- Keeps dust and splashes out of the seam of a robot joint, where a housing turns against the next piece.
- Datum: the next piece's face, z toward the housing.
- The ring goes round a hub 110.4 mm across and turns with it.
- The housing's bare machined end stands at z = 4 mm, from 112 to 119 mm diameter. The ring must rub on it all round.
- A soft foam ring, 110.4 by 115.6 mm and 2 mm thick, lies on the datum face. Pressed to 1.4 mm, it pushes with about 50 N. It must not be seen or hit by splashes.
- Up to 180°/s, ±360°, no grease.
- Nothing may stand out past 119 mm.
- IP54.
- 450 a year.

Dry rubbing on bare aluminium at π × 0.057 = 0.18 m/s calls for a material that needs no grease. The ring is turned from a tube of PTFE filled with aromatic polyester, parted off and faced. With a friction of 0.1, the foam's 50 N costs about 0.3 N m at this radius.

Plain PTFE wears too fast for this. At about 10⁻⁴ mm³ per N m, 50 N takes some 0.0058 mm per kilometre off the 860 mm² that rub. Half the foam's 0.6 mm of squeeze is then gone after 52 km, or some 80 hours at full speed, and the seal with it soon after. The polyester brings the wear down to about 10⁻⁶ mm³ per N m, so that the same 0.3 mm lasts some 8000 hours, and it spares soft aluminium.

The section is an L. Its top face at z = 4 mm rubs on the housing. Underneath, a recess starts at 1.4 mm and takes the foam at its pressed height. Outside the foam a skirt comes down to 0.4 mm above the datum face. It hides the foam and turns splashes away, and the gap keeps it off that face, so that only the foam carries the ring.

The bore of 110.6 mm leaves 0.1 mm all round the hub, so the ring can tilt and follow the housing's end. Outside it is 117.4 mm. A ring of 119 mm is flush with both neighbours only while it sits central: with that play it can stand out by 0.1 mm on one side, which the brief forbids. Warmth adds to this. In a joint 40 K warmer, PTFE grows by some 0.5%, which puts 0.28 mm on the outer radius and, less the hub's own growth, 0.21 mm on the play. With the first 0.1 mm that makes 0.6 mm. The ring's edge lies 0.8 mm inside the limit, which leaves 0.2 mm for tolerance, and a skirt 0.9 mm thick. A 0.3 mm chamfer takes the edge off the rubbing face.

The model, in CadQuery:

```python
"""Large slide ring, of PTFE filled with aromatic polyester."""

import cadquery as cq

SEAM_FOAM_FITTED = 1.4
SEAM_FOAM_W = 2.6
SLIDE_RING_INSET = 0.8  # keeps a warm ring that sits off centre from standing out past its neighbours


class Large:
    """Base, shoulder and elbow. z runs from the output face to the cap, x along the neck."""
    r, seam = 59.5, 4
    # output flange and cable tube
    hub = 110.4
    foam_r = hub / 2 + SEAM_FOAM_W


def slide_ring_section(s):
    """A face seal that runs on the housing's turned end. Its skirt covers the foam ring."""
    bore, rim = s.hub / 2 + 0.1, s.r - SLIDE_RING_INSET
    return (
        cq.Workplane("XZ")
        .polyline([
            (bore, SEAM_FOAM_FITTED),
            (s.foam_r, SEAM_FOAM_FITTED),
            (s.foam_r, 0.4),
            (rim, 0.4),
            (rim, s.seam - 0.3),
            (rim - 0.3, s.seam),
            (bore, s.seam),
        ])
        .close()
    )


result = slide_ring_section(Large).revolve(360, (0, 0, 0), (0, 1, 0))
```
